A rideable parade lion needs a rear axle beam that joins its two steered wheels to its chassis. Measured from the lion's centre line and the chassis rails' tops, the rails are 50 mm wide and centred 175 mm out; level with their tops lie two steering plates, 8 mm thick and 100 mm wide, from 560 to 760 mm out, each with a kingpin housing 60 mm across at 710 mm that stands proud of the plate; and a cover board, with screw holes 160 and 480 mm out on each side, rests on the beam 50 mm above the rails. One wheel may push up with 1 kN when the lion is close to tipping, and twice that over a door threshold; use is indoors, and 12 are needed a year.

The beam is a cantilever on each side, from the rail's outer face at 200 mm to the kingpin at 710 mm. At 2 kN that is 1,020 N m. Square tube of 50 × 50 × 3 fills the height between rails and board. Its section modulus of about 7,980 mm³ gives 128 MPa, which S235 bears.

It is sawn square to 1,320 mm and drilled. Each end thus stops at 660 mm, 20 mm short of the kingpin housing, so the nut on top stays free. It still overlaps the steering plate by 100 mm, enough for a long weld down both sides.

A 3 mm wall holds only three turns of an M6 thread. The top wall therefore has four 12.2 mm holes, 160 and 480 mm from the middle, for turned thread bushes that are welded in.

CAD program (CadQuery, mm):

```python
"""Rear beam. The rear axle: it lies across the rails, bears on a steering plate at each end, and carries the outrigger's board.

x runs along the tube from one end, so the lion's centre line is at x = 660. The top wall faces +y, and the rails' tops are at y = -25.
"""

import cadquery as cq

KINGPIN_X = 710
LOW = 50
LOW_WALL = 3
BUSH_HOLE = 12.2
BEAM_END = KINGPIN_X - 50
OUTRIGGER_SCREW_XS = (-480, -160, 160, 480)

size = LOW
wall = LOW_WALL
length = 2 * BEAM_END
bushes = [BEAM_END + x for x in OUTRIGGER_SCREW_XS]

bore = (
    cq.Workplane("YZ")
    .rect(size - 2 * wall, size - 2 * wall)
    .extrude(length)
    .edges("|X")
    .fillet(0.5 * wall)
)
tube = (
    cq.Workplane("YZ")
    .rect(size, size)
    .extrude(length)
    .edges("|X")
    .fillet(1.5 * wall)
    .cut(bore)
)
bush_holes = (
    cq.Workplane("XZ")
    .pushPoints([(x, 0) for x in bushes])
    .circle(BUSH_HOLE / 2)
    .extrude(-size)
)

result = tube.cut(bush_holes)
```
